This part sits round the output of a robot's forearm-roll joint. It clamps the reducer to the elbow, holds the joint's shaft seal and carries the stop dowel. Take the front of the reducer's 147 mm flange as datum. A 115 mm boss stands 13 mm proud of it, twelve M5 threads lie behind the flange on a 132 mm circle, and a 97 mm output turns inside the boss, 14 mm proud. The hub on it is 90 mm across under the seal; its 148 mm rim begins 31 mm out. The seal is 90 × 110 × 12 mm. The soft dowel, 10 × 35 mm, ends 38 mm out at 65 mm radius, in a track of the hub; it must hold 216 N m and bend to absorb an overrun. Opposite it, a 6 mm square gauge key must lie at 70.5 mm radius to show zero. The joint faces splashes; 300 a year.

All the neighbours are round, so I turn the ring from thick 6061-T6 tube, 148 mm across and 28 mm long. That leaves 3 mm to the turning hub. A 115.1 mm recess, 13.5 mm deep, fits over the boss, and the 110 mm seal seat opens at the front. Between them a 100 mm lip backs the seal.

Twelve counterbored holes let M5 screws clamp ring and flange together. The dowel's hole lies midway between two of them and is reamed to 9.98 mm, so it grips. At 216 N m the dowel takes 216/0.065 = 3.3 kN. A relief 12 mm wide and 8 mm deep round its root gives it free length to bend. A 6 mm notch in the rim takes the gauge key. The corners of its floor have a 1.5 mm radius and would hold a sharp-edged key up to 1.5 mm high, at 72 mm radius instead of 70.5 mm. The hub's notch has the same corners, so I ask the key's designer to chamfer its long edges by 1.6 mm; then it clears the corners of both and lies on the floor.

The model, in build123d:

```python
"""Collar."""

import math
from typing import NamedTuple
from build123d import *

class Holes(NamedTuple):
    """A pattern that goes in against the normal of its face. kind: drill, ream or tap (both blind), ream through or tap through."""
    face: Plane
    spots: list
    d: float
    depth: float
    kind: str = "drill"
    sink: tuple = ()  # counterbore: diameter, depth
    pitch: float = 0  # if not coarse


class Seat(NamedTuple):
    """A stepped bore: (diameter, depth) from the mouth inward. The steps listed in fits are H7 and have a lead-in."""
    face: Plane
    steps: list
    fits: tuple = ()
    lead: float = 0.8


class Flat(NamedTuple):
    """A machined face under so much stock: round (diameter), bounded (width, height, corner radius) or open (width, height)."""
    face: Plane
    size: tuple
    stock: float


class Track(NamedTuple):
    """A slot with round ends along a circle, which runs so many degrees each way from its middle."""
    face: Plane
    r: float
    middle: float
    half: float
    width: float
    depth: float


class Round(NamedTuple):
    """A turned piece along z: (diameter, from, to) outside and inside, with chamfered edges and blended shoulders."""
    outside: list
    inside: list = []
    edge: float = 0.5
    blend: float = 0


class Reducer(NamedTuple):
    """z = 0 is the flange's face on the input side; the output looks along +z."""
    flange: tuple  # diameter, thickness
    bolts: tuple  # circle, count, thread
    rear: tuple  # diameter, length
    front: tuple  # diameter, top
    output: tuple  # diameter, top
    taps: tuple  # circle, count, thread
    bore: float


def up(z, x=0, y=0):
    return Plane((x, y, z), (1, 0, 0), (0, 0, 1))


def front(x, y=0, z=0):
    return Plane((x, y, z), (0, 1, 0), (-1, 0, 0))


def swung(face, angle, x=0, y=0, z=0):
    """The face turned about its normal, and then shifted along its new axes."""
    return Plane(face.location * Rot(0, 0, angle) * Pos(x, y, z))


def polar(r, angle):
    return r * math.cos(math.radians(angle)), r * math.sin(math.radians(angle))


def ring(circle, count, *_):
    """Evenly spaced spots that straddle the face's x axis."""
    return [polar(circle / 2, (k + 0.5) * 360 / count) for k in range(count)]


PITCH = {3: 0.5, 4: 0.7, 5: 0.8, 6: 1, 8: 1.25, 10: 1.5, 12: 1.75}  # ISO 261 coarse
CLEAR = {3: 3.4, 4: 4.5, 5: 5.5, 6: 6.6, 8: 9, 10: 11, 12: 13.5}  # ISO 273 medium
SINK = {4: (8, 4.5), 5: (9.5, 5.5), 6: (11, 6.5), 8: (14.5, 8.5), 10: (17.5, 10.5)}  # counterbores
REAM_ROOM = 1  # drilled depth under a blind reamed hole
NOTCH_W = 6  # the gauge key's long edges must be chamfered by 1.6, to clear the floor's corners of 1.5
NOTCH_DEPTH = 3.5
NOTCH_L = 7
NOTCH_FLOOR = {1: 138.5, 2: 110.5, 3: 85, 4: 70.5, 5: 68.5, 6: 45.5}


def zero_notch(face, axis, angle, aside=0, depth=NOTCH_DEPTH):
    """In a rim, from the face that looks at the other link."""
    return Flat(swung(face, angle, NOTCH_FLOOR[axis] + depth, aside, -NOTCH_L), (2 * depth, NOTCH_W, 1.5), NOTCH_L)


ELBOW_RISE = 145
J4_UNIT = Reducer((147, 11), (132, 12, 5), (115, 32.5), (115, 24), (97, 25), (72, 12, 5), 45)  # hollow strain wave 32; its rim is painted with the arm
DOWEL_GRIP = 0.02
J4_BOSS_R = 74
J4_SEAT_X = -160
J4_FLAT = Flat(front(J4_SEAT_X, 0, ELBOW_RISE), (2 * J4_BOSS_R + 4,), 5)
J4_TAPS = Holes(J4_FLAT.face, ring(*J4_UNIT.bolts), 5, 12, "tap")
COLLAR_L = 28
J4_SEAL = (90, 110, 12)
COLLAR = Round([(2 * J4_BOSS_R, 0, COLLAR_L)], [(J4_UNIT.front[0] + 0.1, 0, 13.5), (100, 13.5, COLLAR_L - J4_SEAL[2]), (J4_SEAL[1], COLLAR_L - J4_SEAL[2], COLLAR_L)], 1)
COLLAR_HOLES = Holes(up(COLLAR_L), J4_TAPS.spots, CLEAR[5], COLLAR_L, sink=(SINK[5][0], 9))
J4_STOP_R = 65
J4_STOP_PIN = (10, 35)
J4_STOP_AT = 90
COLLAR_STOP = Holes(up(COLLAR_L), [polar(J4_STOP_R, J4_STOP_AT)], J4_STOP_PIN[0] - DOWEL_GRIP, COLLAR_L, "ream through")  # grips the dowel
COLLAR_RELIEF = Track(up(COLLAR_L), J4_STOP_R, J4_STOP_AT, 3.5, J4_STOP_PIN[0] + 2, 8)
COLLAR_NOTCH = zero_notch(up(COLLAR_L), 4, -J4_STOP_AT)


def outline(points):
    """A sketch through (x, y) or (x, y, corner radius)."""
    clockwise = sum((b[0] - a[0]) * (b[1] + a[1]) for a, b in zip(points, [*points[1:], points[0]])) > 0
    with BuildSketch() as sketch:
        Polygon(*[p[:2] for p in (points[::-1] if clockwise else points)], align=None)
        for x, y, radius in [p for p in points if len(p) > 2]:
            fillet(sketch.vertices().sort_by_distance((x, y, 0))[0], radius)
    return sketch.sketch


def oblong(x0, x1, y0, y1, radius=0):
    return outline([(x, y, radius) if radius else (x, y) for x, y in ((x0, y0), (x1, y0), (x1, y1), (x0, y1))])


def panel(width, height, radius=0):
    return oblong(-width / 2, width / 2, -height / 2, height / 2, radius)


def disc(d, x=0, y=0):
    with BuildSketch() as sketch:
        with Locations((x, y)):
            Circle(d / 2)
    return sketch.sketch


def revolved(points, plane=Plane.XY):
    """The (radius, height) outline turned about the plane's normal."""
    with BuildPart() as body:
        revolve(Plane.XZ * outline(points), Axis.Z)
    return plane * body.part


def prism(plane, sketch, low, high, edge=0):
    with BuildPart() as body:
        extrude(Plane.XY.offset(low) * sketch, high - low)
        if edge:
            fillet(body.edges().group_by(Axis.Z)[0] + body.edges().group_by(Axis.Z)[-1], edge)
    return plane * body.part


def contour(steps, edge, blend=0, inside=False):
    """(radius, z) or (radius, z, blend) along one side of a turned piece, rising in z, with its chamfers."""
    out, way = [], -1 if inside else 1
    for k, (d, low, high) in enumerate(steps):
        ends = []
        for z, inward, other in ((low, 1, k - 1), (high, -1, k + 1)):
            drop = way * (d - steps[other][0]) / 2 if 0 <= other < len(steps) else 3 * edge
            size = min(edge, drop / 2)
            if drop > 0:
                ends.append([(d / 2 - way * size, z), (d / 2, z + inward * size)][::inward])
            else:
                ends.append([(d / 2, z, blend) if blend and -drop > 3 * blend and high - low > 3 * blend else (d / 2, z)])
        out += ends[0] + ends[1]
    return out


def turned(piece, plane=Plane.XY):
    outside = contour(piece.outside, piece.edge, piece.blend)
    inside = contour(piece.inside, piece.edge, inside=True)
    low, high = outside[0][1], outside[-1][1]
    if not inside:
        inside = [(0, low), (0, high)]
    elif inside[0][1] > low:
        inside = [(0, low), (0, inside[0][1]), (inside[1][0], inside[0][1]), *inside[2:]]
    return revolved(outside + inside[::-1], plane)


def pitch_of(holes):
    return holes.pitch or PITCH[holes.d]


def hole_steps(holes):
    """(diameter, depth) of each hole; a blind thread is drilled three pitches deeper."""
    steps = [holes.sink] if holes.sink else []
    steps.append((holes.d, holes.depth))
    if holes.kind == "tap":
        steps.append((round(holes.d - pitch_of(holes), 1), holes.depth + 3 * pitch_of(holes)))
    if holes.kind == "ream":
        steps.append((round(holes.d - 0.2, 1), holes.depth + REAM_ROOM))
    return steps


def bore_outline(steps, fits=(), lead=0, above=0):
    points, top = [(0, above)], above
    for k, (d, depth) in enumerate(steps):
        mouth = min(top, 0)
        if k in fits:
            points += [(d / 2 + lead, top)] * (top > mouth) + [(d / 2 + lead, mouth), (d / 2, mouth - lead)]
        else:
            points.append((d / 2, top))
        points.append((d / 2, top := -depth))
    return points + [(0, top)]


def arc_slot(track):
    with BuildSketch() as slot:
        with BuildLine(mode=Mode.PRIVATE) as middle:
            CenterArc((0, 0), track.r, track.middle - track.half, 2 * track.half)
        SlotArc(middle.edge(), track.width)
    return slot.sketch


def machine(*features):
    """Cuts flats, seats, tracks and holes from the part that is being built."""
    for feature in features:
        if isinstance(feature, Flat):
            sketch = disc(*feature.size) if len(feature.size) == 1 else panel(*feature.size)
            add(prism(feature.face, sketch, 0, feature.stock + 0.5), mode=Mode.SUBTRACT)
        elif isinstance(feature, Seat):
            add(revolved(bore_outline(feature.steps, feature.fits, feature.lead), feature.face), mode=Mode.SUBTRACT)
        elif isinstance(feature, Track):
            add(prism(feature.face, arc_slot(feature), -feature.depth, 0), mode=Mode.SUBTRACT)
        else:
            hole = revolved(bore_outline(hole_steps(feature), above=0.2))
            add([feature.face * Pos(*spot) * hole for spot in feature.spots], mode=Mode.SUBTRACT)


with BuildPart() as collar:
    add(turned(COLLAR))
    machine(COLLAR_HOLES, COLLAR_RELIEF, COLLAR_STOP, COLLAR_NOTCH)

result = collar.part
```
